- Holds a glass condenser lens in front of a 300 W LED.
- Datum: light axis, angles seen from the front.
- Lens: 40 mm across, flat at the back, rim 4 mm thick. Only the outer 3 mm of its back may be covered.
- It is kept on by three spring clips 10 mm wide. Each has an M3 screw 7 mm outside the lens edge and ends 12 mm outside it.
- Mounting: three standoffs with M3 threads at 90, 210 and 330 degrees on a 46 mm radius, their tops 10 mm above the plane that the LED is mounted on.
- The lens's flat back must sit 13 mm above that plane.
- LED leads and their solder joints pass underneath.
- Strong light and heat, no outgassing; 1,500 a year.

Standoffs of 10 mm and a lens back at 13 mm leave 3 mm, so the holder is a flat 3 mm plate with the lens lying on its front. That is also thick enough to tap M3 directly, without nuts near the LED.

I choose 5052 aluminium, laser-cut, tapped and tumbled. It spreads heat away from the lens, and being bare it has nothing to burn or give off vapour.

The opening is 34 mm, which leaves the permitted 3 mm land under the lens. The clips reach 32 mm from the axis, so the disc has a radius of 33. The standoffs are further out at 46 mm, and a full disc of that size would only cover the LED and its leads. Three arms 12 mm wide reach them instead, with 3.4 mm holes. The clip threads sit on the same three angles, at 27 mm radius, where the arms back up the disc.

CAD program (CadQuery, mm):

```python
"""Condenser holder."""

import cadquery as cq

CLEAR = {3: 3.4, 4: 4.5, 5: 5.5, 6: 6.6, 8: 8.5}  # clearance holes

holder_d = 66
holder_t = 3
holder_holes_r = 46
condenser_d = 40
lens_land = 3
clip_hole = 7

# disc with three arms
holder = (
    cq.Workplane("XY")
    .circle(holder_d / 2)
    .extrude(holder_t)
    .union(
        cq.Workplane("XY")
        .polarArray(holder_holes_r / 2, 90, 360, 3)
        .slot2D(holder_holes_r + 12, 12)
        .extrude(holder_t)
    )
)

# light opening, mounting holes and clip holes
holder = (
    holder
    .cut(cq.Workplane("XY").circle(condenser_d / 2 - lens_land).extrude(holder_t))
    .cut(
        cq.Workplane("XY")
        .polarArray(holder_holes_r, 90, 360, 3)
        .circle(CLEAR[3] / 2)
        .extrude(holder_t)
    )
    .cut(
        cq.Workplane("XY")
        .polarArray(condenser_d / 2 + clip_hole, 90, 360, 3)
        .circle(3 / 2)
        .extrude(holder_t)
    )
)

result = holder
```
